- Bend in a robot arm, between elbow joint and forearm.
- Datum: centre of the seat that faces the joint, on the joint's axis.
- The forearm's axis is square to the joint's axis and crosses it 42 mm behind that seat. The forearm's seat is 60 mm from the joint's axis.
- Joint side: spigot Ø108.9, 6 mm deep. Twelve keyholes for M4 on Ø98 at 36, 54, 72, 108, 126, 144° and opposite, 7.2 mm of thread engaged. A 1 mm O-ring of mean Ø87 presses on the seat.
- Forearm side: spigot Ø69.9, 6 mm deep. Ten keyholes for M3 on Ø61, every 30° except 0 and 180°, 5.2 mm engaged.
- Radial M3 locating screws enter at 180°, the bend's outer side, 3.2 mm above each seat.
- A wire bundle of 3 mm passes through.
- Load: 240 N m about the joint's axis in an emergency stop.
- Splashes and knocks. 1,500 a year.

A bend that shrinks from Ø114 to Ø74 within 60 mm is wasteful to mill and awkward to weld true. At 1,500 a year a gravity die with a core pays, in A356.

The skin swings from one round flange to the other in smooth sections with a 5 mm wall. At the small end that ring carries 240 N m at about 14 MPa, so the wall is set by casting and knocks more than by strength.

The screw flanges are 11 mm thick. An M4 hole with its drill point goes 10 mm deep, so it stays blind and can't leak. These flanges freeze after the wall, so each needs a riser, sawn off later.

The openings are Ø82 and Ø49. They pass the core and the wires, and leave a land for the O-ring. Seats, lips and threads are machined after casting, which sets the angle between the axes, and the outside is painted with the seats masked.

CAD program (FreeCAD, mm):

```python
"""Elbow."""

from math import cos, radians, sin, tan

import FreeCAD as App
import Part
from FreeCAD import Vector

SHOULDER_STEP = 140.5
ELBOW_STEP = 121.5
WRIST_STEP = 102.5
MODULE_SIZES = dict(  # (J1 to J3, J4 to J6)
    r=(58, 38),  # barrel
    step=(SHOULDER_STEP, WRIST_STEP),  # between the centres of two coupled modules
    seat=(61, 41.5),  # centre to the side port's seat
    pilot_r=(54.5, 35),  # coupling: the lip's bore
    bolt_r=(49, 30.5),
    bolt_angles=((36, 54, 72, 108, 126, 144), range(30, 151, 30)),
    bolt_length=(14, 12),
    screw=(4, 3),  # thread of the coupling, reducer and carrier screws
)
LIP_H = 6  # a port's lip centres the flange
PLATE_T = 6.8
LOCATOR_Z, LOCATOR_HOLE = 3.2, 3.2  # radial M3 screw, through the lip into the flange
LEAD_IN = 0.4
ELBOW_SEAT, ELBOW_WALL, ELBOW_FLANGE = 60, 5, 11  # J3's axis to the forearm's seat
PITCH = {2: 0.4, 2.5: 0.45, 3: 0.5, 4: 0.7, 5: 0.8, 6: 1}


class Module:
    """One column of the table, with the sizes that follow from it."""

    def __init__(self, column):
        for name, both in MODULE_SIZES.items():
            setattr(self, name, both[column])
        self.port_r = self.r - 1
        self.bolt_angles = [*self.bolt_angles, *(a + 180 for a in self.bolt_angles)]
        self.face = self.seat - self.step


LARGE, SMALL = Module(0), Module(1)
ELBOW_PORT = App.Placement(
    Vector(ELBOW_SEAT, 0, -ELBOW_STEP - LARGE.face),
    App.Rotation(Vector(0, 1, 0), 90) * App.Rotation(Vector(0, 0, 1), 180),
)


def polar(r, angle):
    return r * cos(radians(angle)), r * sin(radians(angle))


def around(r, angles, z=0):
    return [Vector(*polar(r, a), z) for a in angles]


def turned(corners):
    """An outline of (r, z), revolved about the Z axis."""
    points = [Vector(r, 0, z) for r, z in corners]
    section = Part.Face(Part.makePolygon(points + points[:1]))
    return section.revolve(Vector(0, 0, 0), Vector(0, 0, 1), 360)


def tap_depths(m, engaged):
    """Depth of thread and of core hole for a screw that goes in so far."""
    return engaged + 1.5 * PITCH[m], engaged + 3.1 * PITCH[m]


def tapped_hole(m, engaged):
    """A blind thread below z = 0, with its core hole and drill point."""
    (thread, drilled), core = tap_depths(m, engaged), (m - PITCH[m]) / 2
    return turned([(0, 0), (m / 2, 0), (m / 2, -thread), (core, -thread), (core, -drilled), (0, -drilled - core * tan(radians(20)))])


def port_cut(j):
    """What is machined out of a port: seat on z = 0, lip, screw ring and the locating screw's hole at -x."""
    bore = turned([
        (0, 0), (j.pilot_r, 0),
        (j.pilot_r, LIP_H - LEAD_IN), (j.pilot_r + LEAD_IN, LIP_H),
        (j.r, LIP_H), (j.r, LIP_H + 2), (0, LIP_H + 2),
    ])
    hole = tapped_hole(j.screw, j.bolt_length - PLATE_T)
    holes = [hole.translated(p) for p in around(j.bolt_r, j.bolt_angles)]
    locator = Part.makeCylinder(LOCATOR_HOLE / 2, 4, Vector(-j.pilot_r - 3, 0, LOCATOR_Z), Vector(1, 0, 0))
    return bore.multiFuse(holes + [locator]).removeSplitter()


def elbow_body(wall=0):
    """Round sections that swing about the throat, from J3's flange to the forearm's."""
    reach, drop = ELBOW_SEAT + LIP_H, LIP_H - ELBOW_PORT.Base.z
    sections = []
    for angle in range(0, 91, 10):
        c, s = polar(1, angle)
        centre = Vector(reach * (1 - c), 0, LIP_H - drop * s)
        across = Vector(LARGE.port_r * c, 0, SMALL.port_r * s)
        across = across * (1 - wall / across.Length)
        start, end = centre + across, centre - across
        arc = Part.Arc(start, centre + Vector(0, across.Length, 0), end).toShape()
        sections.append(Part.Wire([arc, Part.makeLine(end, start)]))
    half = Part.makeLoft(sections, True, False, False, 8)
    return half.fuse(half.mirror(Vector(0, 0, 0), Vector(0, 1, 0))).removeSplitter()


def elbow_room(beyond=10):
    """The cored hollow between the two screw flanges."""
    size = 200
    between = Part.makeBox(size, size, size, Vector(ELBOW_SEAT - ELBOW_FLANGE - size, -size / 2, -ELBOW_FLANGE - size))
    room = elbow_body(ELBOW_WALL).common(between)
    openings = []
    for j, port in ((LARGE, App.Placement()), (SMALL, ELBOW_PORT)):
        opening = Part.makeCylinder(j.bolt_r - 2 * j.screw, ELBOW_FLANGE + 1 + beyond, Vector(0, 0, -ELBOW_FLANGE - 1))
        opening = opening.rotated(Vector(0, 0, 0), Vector(0, 0, 1), 90)
        openings.append(opening.transformed(port.toMatrix()))
    return room.multiFuse(openings).removeSplitter()


part = elbow_body()
part = part.cut(elbow_room())
part = part.cut(port_cut(LARGE))
part = part.cut(port_cut(SMALL).transformed(ELBOW_PORT.toMatrix()))

result = part
Part.show(result)
```
